In a circuit breaker, a latch on the turning contact carrier holds the contacts closed. This part holds the latch until one of two bimetal strips warms up. Sizes are in mm from the carrier's axis; x is from the pole's seam.

- Turns on the carrier's 5 mm hub, between faces at x 0.4 and 6.5.
- Latch: x 0.6 to 2.1, its edge 8.6 in front and 0.5 above, pushing forward with 7 N. It sits on an open peg 8.6 in front and 8 below, and must not slide off.
- Return spring, 3.3 outside, 0.4 N, pressing down 7 in front. Carrier stop 2.5 above, 4.2 to 7 behind.
- When closed, the carrier is turned 3°, front down. The cold strips then lie 16.4 below, at x -10.8 to -3.8 and 6.6 to 9.6.
- Either strip rises 2.3 and must free the latch; cold, they must not touch.
- The strips can be 230 V apart.
- 180,000 a year.

One bar has to feel two strips that may be 230 V apart, so the part is an insulator: PA6-GF30 V0, injection moulded with hook, arm and bar in one piece.

- **Hook.** It reaches 0.7 mm below the latch's edge, 8.6 mm from the axis.
- **Trip bar.** It sits 9.5 mm in front and 13.9 mm below, and runs from x -5 to 9.6, over both strips. In the closed breaker it clears the cold strips by about 0.9 mm. Lifting the hook by 0.7 mm takes 0.7 x 9.5 / 8.6 = 0.8 mm at the bar. That makes 1.7 mm of the 2.3 mm available; the rest covers play and scatter.
- **Arm.** The arm to the bar passes 0.2 mm beside the latch and over its peg, so the latch can't slide off and needs no clip.
- **Rest position.** Two nibs keep the return spring in place. A heel behind the axis meets the carrier's stop, which fixes the hook's depth.
- **Bearing.** The 5.2 mm bore runs 5.8 mm along the hub to keep the long bar square.

The model, in FreeCAD:

```python
"""Release. Its hook holds the latch; either bimetal lifts its trip bar, and its arm keeps the latch on its peg."""

import math

import FreeCAD as App
import Part
from FreeCAD import Vector

POLE = 27
DRAFT = 0.6
PLAY = 0.1
HALF = POLE / 2
LATCH_PEG = (-8.6, -8)
TRIP_BAR = (-9.5, -13.9)
LATCH_X = (0.6, 2.1)
RELEASE_X = (2.3, 4.2)
BYPASS_X = 7.5
ARM_T = 2
ARM_TOP = 2.5
ARM_TAIL = (-7, 2)
HOOK_TOP = 3
BUSH_R = 2.5
BUSH_X = BYPASS_X - ARM_T / 2 - PLAY
X = Vector(1, 0, 0)


def prism(points, x0, x1):
    """A (y, z) outline, extruded from x0 to x1."""
    corners = [Vector(x0, u, v) for u, v in points]
    return Part.Face(Part.makePolygon(corners + corners[:1])).extrude(X * (x1 - x0))


def disc(radius, x0, x1):
    return Part.makeCylinder(radius, x1 - x0, Vector(x0, 0, 0), X)


y = LATCH_PEG[0] - 0.02
width = RELEASE_X[1] - LATCH_X[0]
hub = disc(BUSH_R + 1.1, LATCH_X[0], RELEASE_X[1])
hook = prism(
    [(0, HOOK_TOP), (y - 2.6, HOOK_TOP), (y - 2.6, 0.9), (y - 0.5, -0.2), (y, -0.2), (y, 0.8), (0, 0.8)],
    LATCH_X[0],
    RELEASE_X[1],
)
heel = Part.makeBox(width, 6, ARM_TOP - 0.5, Vector(LATCH_X[0], 0, 0.5))  # heel, resting on the carrier
lugs = [
    Part.makeBox(width, 1, 1.6, Vector(LATCH_X[0], ARM_TAIL[0] + dy - 0.5, HOOK_TOP - 0.8))
    for dy in (-2.3, 2.3)
]

# the arm's straight band ends inside the hub and the trip bar
band = Part.makeBox(RELEASE_X[1] - RELEASE_X[0], math.hypot(*TRIP_BAR), 2.2, Vector(RELEASE_X[0], 0, -1.1))
band.rotate(Vector(0, 0, 0), X, math.degrees(math.atan2(TRIP_BAR[1], TRIP_BAR[0])))
web = prism(
    [(-2.6, 0), (LATCH_PEG[0] - 1.5, LATCH_PEG[1] + 0.5), TRIP_BAR, (2.6, -1)],
    RELEASE_X[0],
    RELEASE_X[1],
)

# switched on, about 0.9 above the cold bimetals
bar_end_r = 1.15 - 7.3 * math.tan(math.radians(DRAFT))
bar = [Part.makeCone(1.15, bar_end_r, 7.3, Vector(RELEASE_X[0], *TRIP_BAR), d) for d in (X, -X)]

bush = disc(BUSH_R + 1, RELEASE_X[1], BUSH_X)
bore = disc(BUSH_R + PLAY, 0, HALF)

release = hub.multiFuse([hook, heel, *lugs, band, web, *bar, bush]).removeSplitter()
result = release.cut(bore).removeSplitter()
Part.show(result)
```
